Inside a methanol-fuelled robot, a wall must keep fuel vapour in the middle bay away from the relays and motors ahead of it. From the middle of the floor's top, the shell's inner faces stand 183.5 mm to either side up to 83 high, then about 181 up to 101. Above that a hood arches over to 179 with 92 mm corners. Foam strip 5 mm thick seals against them when squeezed to 3.4. Two rails 44 high pass through, from 99 to 121 on either side. They are channels of 2.5 mm sheet with outer bends of 5 mm radius, open toward the middle, and a foam block stops each where it passes the wall. Through the wall also go two 20 mm conduits in grommets for 25 mm holes (108 to either side, 109 high), nine leads in 7 mm holes (12 apart, 144 high), an air hose in an 18 mm hole (82 right, 125 high) and an M18 sensor (80 left, 19 high). Floor screws of 3.9 mm reach 10.5 up, 60 and 145 to either side and 75.5 ahead of the middle. Forty a year.

The wall carries almost no load; it has to seal and to hold its openings in place. A folded sheet would need a separate rim bent round the arch. Sintered PA12 makes wall, rim, ribs and screw blocks in one piece without a tool, and methanol vapour doesn't harm it.

The outline stands 3.4 mm inside the shell at the sides and top, so the foam is squeezed by about a third. An 8 mm wide rim gives the strip its seat. The wall is 2 mm thick. One level rib and two upright ones keep it from bowing under the foam's push.

The rails pass through notches with 0.3 mm of play and a collar as deep as the rim, which gives sealant a long joint. At the rails' round bends the gap widens to 2.5 mm, and the sealant must fill that too. The foam blocks must be in place: without one, a rail leaves a way of 39 by 19.5 mm for vapour. The foot is bedded in sealant too. Four blocks 14 mm high take thread-forming screws from below, in pilots 12 mm deep that end blind, so no vapour leaks past a thread. The sensor's hole is low, because methanol vapour is slightly heavier than air.

CAD program (CadQuery, mm):

```python
"""Front partition. x points to the tail, y to the right and z up from the ground; the brief's datum, the middle of the floor's top, is (0, 0, 296).

The belt is the shell's upright part, under the hood. This wall has way = -1, ahead of the bay."""

import math
import cadquery as cq

HALF = 186
BELT_LOW = 293
HOOD_TOP = 477
SHOULDER_R = 94
SKIN, HOOD_T, SEAM = 2.5, 2, 0.4
LIP_TOP = 397
LEDGE = 379
TAIL_LIP = HOOD_T + SEAM + 0.2  # how far the belt's lip stands in, and 0.2 to spare
PILOT = 3.2
SENSOR_D = 18
FLOOR_TOP = 296
DECK_LOW = 340
RAIL_Y = 121
RAIL_FLANGE = 22
GROMMETS = {"Cable grommet": (4, 7, 2), "Air grommet": (13, 18, 2), "Conduit grommet": (19.8, 25, 2)}  # bore, hole, wall
PARTITION_X, PARTITION_T, PARTITION_RIM, PARTITION_SCREWS_Y = 79.5, 2, 8, (-145, -60, 60, 145)
PARTITION_RIB_Y, PARTITION_RIB_Z = 127, 375
SEAL_GAP = 3.4
CONDUIT_Y = 108
CONDUIT_Z = 405
AIR_Y = 82
HOSE_Z = 421
BAY_LEADS, BAY_LEAD_Z, SNIFFER_AT = range(-48, 49, 12), 440, (-80, 315)  # the converter's leads into the bay, and the vapour sensor


def block(x, y, z):
    """A box between pairs of coordinates."""
    size = [abs(b - a) for a, b in (x, y, z)]
    return cq.Workplane("XY").box(*size).translate((sum(x) / 2, sum(y) / 2, sum(z) / 2))


def shoulder(z):
    """How far the hood has drawn in from the belt at this height."""
    rise = z - (HOOD_TOP - SHOULDER_R)
    return SHOULDER_R - math.sqrt(SHOULDER_R ** 2 - rise ** 2) if rise > 0 else rise / 20


def hull(by, lip_top=LIP_TOP):
    """A long prism of the room inside belts and hoods, less so much."""
    wall, lip, ledge = HALF - SKIN - by, HALF - SKIN - TAIL_LIP - by, LEDGE - max(by, 0)
    belt_and_lip = [(HALF + 1, 0), (wall, 0), (wall, ledge), (lip, ledge), (lip - shoulder(LIP_TOP), lip_top), (HALF + 1, lip_top)]
    inset = HOOD_T + by
    room = (
        block((-HALF, HALF), (inset - HALF, HALF - inset), (BELT_LOW - 20, HOOD_TOP - inset))
        .edges("|X and >Z").fillet(SHOULDER_R - inset)
    )
    belt = cq.Workplane("YZ").polyline(belt_and_lip).close().extrude(HALF, both=True)
    return room.cut(belt).cut(belt.mirror("XZ"))


def wall_holes(d, spots):
    """Cylinders along x, through the wall and its rim, at the spots (y, z)."""
    return cq.Workplane("YZ", origin=(-PARTITION_X, 0, 0)).pushPoints(spots).circle(d / 2).extrude(PARTITION_RIM)


PARTITION_SCREWS = [(-(PARTITION_X - PARTITION_RIM / 2), y) for y in PARTITION_SCREWS_Y]
WALL_GROMMETS = {"Conduit grommet": [(side * CONDUIT_Y, CONDUIT_Z) for side in (-1, 1)],
                 "Cable grommet": [(y, BAY_LEAD_Z) for y in BAY_LEADS], "Air grommet": [(AIR_Y, HOSE_Z)]}


def partition():
    """A wall with a rim for its seals. Its foot, and its notches for the rails, are bedded in sealant"""
    rim, t = (-PARTITION_X, PARTITION_RIM - PARTITION_X), PARTITION_T
    width, height = (-HALF, HALF), (FLOOR_TOP, HOOD_TOP)
    wall = (
        block(rim, width, height)
        .cut(hull(SEAL_GAP + t, LIP_TOP + t))
        .union(block(rim, width, (FLOOR_TOP, FLOOR_TOP + t)))
        .union(block((-PARTITION_X, t - PARTITION_X), width, height))
        .union(block(rim, (-PARTITION_RIB_Y, PARTITION_RIB_Y), (PARTITION_RIB_Z, PARTITION_RIB_Z + t)))
    )
    for side in (-1, 1):
        collar, notch = [
            block(rim, (side * (RAIL_Y - RAIL_FLANGE - by), side * (RAIL_Y + by)), (FLOOR_TOP, DECK_LOW + by))
            for by in (t, 0.3)
        ]
        wall = (
            wall.union(block(rim, (side * PARTITION_RIB_Y, side * (PARTITION_RIB_Y + t)), height))
            .union(collar)
            .cut(notch)
        )
    wall = wall.intersect(hull(SEAL_GAP))
    for _, y in PARTITION_SCREWS:
        wall = wall.union(block(rim, (y - 4, y + 4), (FLOOR_TOP, FLOOR_TOP + 14)))
    pilots = cq.Workplane("XY", origin=(0, 0, FLOOR_TOP)).pushPoints(PARTITION_SCREWS).circle(PILOT / 2).extrude(12)
    wall = wall.cut(pilots)
    for piece, spots in WALL_GROMMETS.items():
        wall = wall.cut(wall_holes(GROMMETS[piece][1], spots))
    return wall


result = partition().cut(wall_holes(SENSOR_D + 0.4, [SNIFFER_AT]))
```
